Passes a propeller's thrust to its shaft, and shields the shaft seals just ahead of it.

- Datum: the front face of the propeller's hub, x = 0, forward positive.
- Hub: aluminium, 19 mm across, bore 8. A slot for the drive pin, 16 mm long and 3.2 mm wide, lies open in this face; the pin must not get out.
- Shaft: stainless steel, 7.98 mm up to x = 2.25, then a cone at 20° to the axis up to 9.98 mm at x = 5.
- Seal housing: starts at x = 2, with an 18 mm bore. The first seal starts at x = 7.
- Load: a nut clamps the hub forward with about 2,500 N; thrust adds 113 N.
- Turns at up to 3,000 rpm in salt water with sand and fishing line.
- 300 needed yearly.

The clamp has to end on the shaft's cone, so the bore carries the same 20° cone, opening from 8 mm to 9.98 mm at the front face. The two faces meet over 2.7 mm and centre the washer.

At 17 mm across it covers the 16 mm pin slot, which shuts the pin in, and still turns in the 18 mm housing with 0.5 mm all round. That narrow gap keeps coarse sand and thick line from the seals. Most fishing line is thinner than 0.5 mm, though, and can wind in past the washer and cut a seal's lip. So whenever line has caught on the propeller, propeller and washer must come off and the line be cleared before the next run; the thruster's manual has to say so. A thickness of 5 mm takes it 3 mm into the housing and leaves 2 mm before the first seal.

On the hub's face there are about 120 mm² of contact, so the clamp presses with some 20 MPa, which cast aluminium bears. I choose 316 to match the shaft in salt water. Outside, bore and cone are turned in one chucking, so they run true; then it is parted off, faced, tumbled and passivated.

CAD program (build123d, mm):

```python
"""Thrust washer."""

import math
from build123d import *

EDGE = 0.4  # broken edges of the rim
HUB_BORE = 8
THRUST_D, THRUST_T = 17, 5  # this washer takes the nut's clamp and the thrust to the shaft's cone, and keeps coarse sand and thick line from the seals
TRACK_D = 9.98
CONE_ANGLE = 20  # from the hub's seat up to the track: it leads the lips on, and is the thrust washer's shoulder


def cone_length(d):
    """How far behind the seal track the shaft's cone has the diameter d."""
    return (TRACK_D - d) / 2 / math.tan(math.radians(CONE_ANGLE))


def thrust_outside():
    """From the front."""
    rim = THRUST_D / 2
    return [(THRUST_T, rim - EDGE), (THRUST_T - EDGE, rim), (EDGE, rim), (0, rim - EDGE)]


def thrust_bore():
    """From the front: the cone that lies on the shaft's, then the plain bore."""
    return [(THRUST_T, TRACK_D / 2), (THRUST_T - cone_length(HUB_BORE), HUB_BORE / 2), (0, HUB_BORE / 2)]


with BuildPart() as washer:
    with BuildSketch():
        Polygon(*thrust_outside(), *reversed(thrust_bore()), align=None)
    revolve(axis=Axis.X)

result = washer.part
```
